- What it does: holds the lower end of an upright coil spring below a welded steel plate.
- Datum: the spring's axis and the plate's underside, z = 0. The plate has a 46 mm hole for the spring.
- Spring: 36 mm outside, its lower end at z = -38, pushing down with 74 N at rest and about 140 N at most.
- A round holder, 29 mm across, centres the spring from inside. It has an M5 thread on the axis, open downward.
- Steel blocks begin at x ±24; tilting crossbars begin at y ±40.
- The floor plate can come up to z = -49 on the axis as the frame swings.
- Quantity: 1,000 a year, painted with the frame.

At 140 N stiffness is no problem; the room decides the shape. A strip of 4 mm S235 is laser-cut and bent to a U, whose two ends are welded under the plate.

The strip is 40 mm wide, 4 mm clear of the blocks on each side. Its legs are 60 mm apart inside, so the 36 mm spring has 12 mm on either side and the legs stand outside the plate's hole. Outside they measure 68 mm, 6 mm short of each crossbar.

The underside is at z = -42, which leaves 7 mm on the axis when the floor plate is nearest. To keep that gap, the holder's M5 screw is countersunk; its head is 3.1 mm deep and fits in the 4 mm wall. As a beam between its legs, with 28.8 mm of width left beside the countersink, the strip sees 140 x 64 / 4 / (28.8 x 4² / 6) = 29 MPa.

CAD program (build123d, mm):

```python
"""Spring hanger, on the spring's axis. Here z = 0 is the strip's underside, 42 mm below the brief's datum; SEAT_Z and HANGER_Z are heights above the floor."""

import functools
from build123d import *

SEAT_Z = 95
HANGER_T, HANGER_Z, HANGER_Y, HANGER_W = 4, 53, 34, 40
CLEAR = {3: 3.4, 4: 4.5, 5: 5.5, 6: 6.6, 8: 9}
HEADS = {"ISO4762": {3: (5.5, 3, 2.5), 4: (7, 4, 3), 5: (8.5, 5, 4), 6: (10, 6, 5), 8: (13, 8, 6)},
         "ISO7380": {3: (5.7, 1.65, 2), 4: (7.6, 2.2, 2.5), 5: (9.5, 2.75, 3), 6: (10.5, 3.3, 4)},
         "ISO10642": {4: (8.96, 2.48, 2.5), 5: (11.2, 3.1, 3), 6: (13.44, 3.72, 4), 8: (17.92, 4.96, 5)}, "TAPPING": {3.5: (6.6, 2.9, 2)}}
FRONT = (1, 0, 0)
HANGING = (Align.CENTER, Align.CENTER, Align.MAX)


def level(z, way=1):
    """A level plane at height z that looks up or down, with x as the piece has it."""
    return Plane(origin=(0, 0, z), x_dir=FRONT, z_dir=(0, 0, way))


def spots(face, points):
    """Places on a level plane at the piece's own x, y; on any other plane at that plane's x, y."""
    flip = -1 if face.z_dir.Z < -0.5 else 1
    return [face.location * Pos(x, flip * y) for x, y in points]


def holes(face, points, d, depth, sink=0.0):
    """Holes into a face, with a 90 degree countersink or lead-in of diameter sink."""
    with Locations(*spots(face, points)):
        Cylinder(d / 2, depth, align=HANGING, mode=Mode.SUBTRACT)
        if sink:
            Cone(d / 2, sink / 2, (sink - d) / 2, align=HANGING, mode=Mode.SUBTRACT)


def sunk(face, points, m, depth):
    """Through holes for countersunk screws to ISO 10642."""
    holes(face, points, CLEAR[m], depth, HEADS["ISO10642"][m][0])


def folded(face, middle, t):
    """The section of sheet t thick, bent square at an inside radius of t along a middle line."""
    line = [Vector(p) for p in middle]
    ways = [(b - a).normalized() for a, b in zip(line, line[1:])]
    lefts = [Vector(-w.Y, w.X) * (t / 2) for w in ways]
    shifts = [lefts[0], *[a + b for a, b in zip(lefts, lefts[1:])], lefts[-1]]
    with BuildSketch(face) as strip:
        Polygon(*[p + s for p, s in zip(line, shifts)], *[p - s for p, s in zip(line, shifts)][::-1], align=None)
        for k in range(1, len(line) - 1):
            inward = shifts[k] * ways[k - 1].cross(ways[k]).Z
            fillet(strip.vertices().sort_by_distance(line[k] + inward)[0], t)
            fillet(strip.vertices().sort_by_distance(line[k] - inward)[0], 2 * t)
    return strip.sketch


@functools.cache
def make_spring_hanger():
    y, z = HANGER_Y - HANGER_T / 2, HANGER_T / 2
    with BuildPart() as hanger:
        extrude(folded(Plane.YZ, [(-y, SEAT_Z - HANGER_Z), (-y, z), (y, z), (y, SEAT_Z - HANGER_Z)], HANGER_T), amount=HANGER_W / 2, both=True)
        sunk(level(0, -1), [(0, 0)], 5, HANGER_T)
    return hanger.part


result = make_spring_hanger()
```
